At each front corner of a powered recliner's base, something must hold the upper side rail above the lower one. Both rails are 20 mm wide and 40 mm high steel tubes lying in one upright plane with their front ends flush; the lower rail's top is 60 mm above the floor and the upper rail's underside 270 mm, and 4,000 of these supports are needed a year. Allow 1.3 kN downward, half the weight of the user and moving parts, and 1.4 kN forward at the top, since the upper rail's only other support is a brace that slopes down to the rear, 221 mm back for 210 mm down; the support also carries two 4 mm steel tabs for a front panel on its front face, 131 and 240 mm above the floor, and takes an ST 4.2 screw from a plastic side cover, driven from the side 126 mm above the floor and 25 mm behind the rails' front ends.

The gap between the rails is 270 − 60 = 210 mm, so the post is a 210 mm length of tube with square ends, welded to both rails. I use the rails' own section, 20 × 40 × 2 mm in S235. Its sides then lie flush with theirs, the side cover sits flat, and the saw cuts one stock for all three.

Strength doesn't decide the wall. 1,300 N on about 220 mm² is 6 MPa. The forward push bends the post: even if the lower weld alone held it, 1,400 N × 210 mm = 294 N m on a section modulus of about 2,100 mm³ would add 140 MPa, and S235 yields at 235 MPa. Two millimetres gives enough metal for welding the panel tabs and for a tapping screw to bite.

The 40 mm side runs front to back. The cover's screw gets a 3.3 mm pilot hole 66 mm above the lower end and 5 mm behind the tube's centre line. It is drilled through both walls, so the same post serves left and right. No other machining is needed.

The model, in CadQuery:

```python
"""Base post, lying along x: its lower end is at x = 0, and z points to the recliner's front."""

import cadquery as cq

PLINTH_SCREWS = [(50, 126), (586, 126)]
FLAT_TUBE = (20, 40)
TUBE_WALL = 2
TUBE_CORNER = 3
PILOT = 3.3
BASE_FRONT = 25
BRACE_FROM, BRACE_TO = (435, 270), (656, 60)


def box_tube(section, length):
    """Steel tube along x, section (y, z) across."""
    outer = cq.Workplane("YZ").rect(*section).extrude(length).edges("|X").fillet(TUBE_CORNER)
    bore = (
        cq.Workplane("YZ")
        .rect(section[0] - 2 * TUBE_WALL, section[1] - 2 * TUBE_WALL)
        .extrude(length)
        .edges("|X")
        .fillet(TUBE_CORNER - TUBE_WALL)
    )
    return outer.cut(bore)


pilot = (
    cq.Workplane("XZ")
    .center(PLINTH_SCREWS[0][1] - BRACE_TO[1], BASE_FRONT + FLAT_TUBE[1] / 2 - PLINTH_SCREWS[0][0])
    .circle(PILOT / 2)
    .extrude(FLAT_TUBE[0], both=True)
)
post = box_tube(FLAT_TUBE, BRACE_FROM[1] - BRACE_TO[1]).cut(pilot)

result = post
```
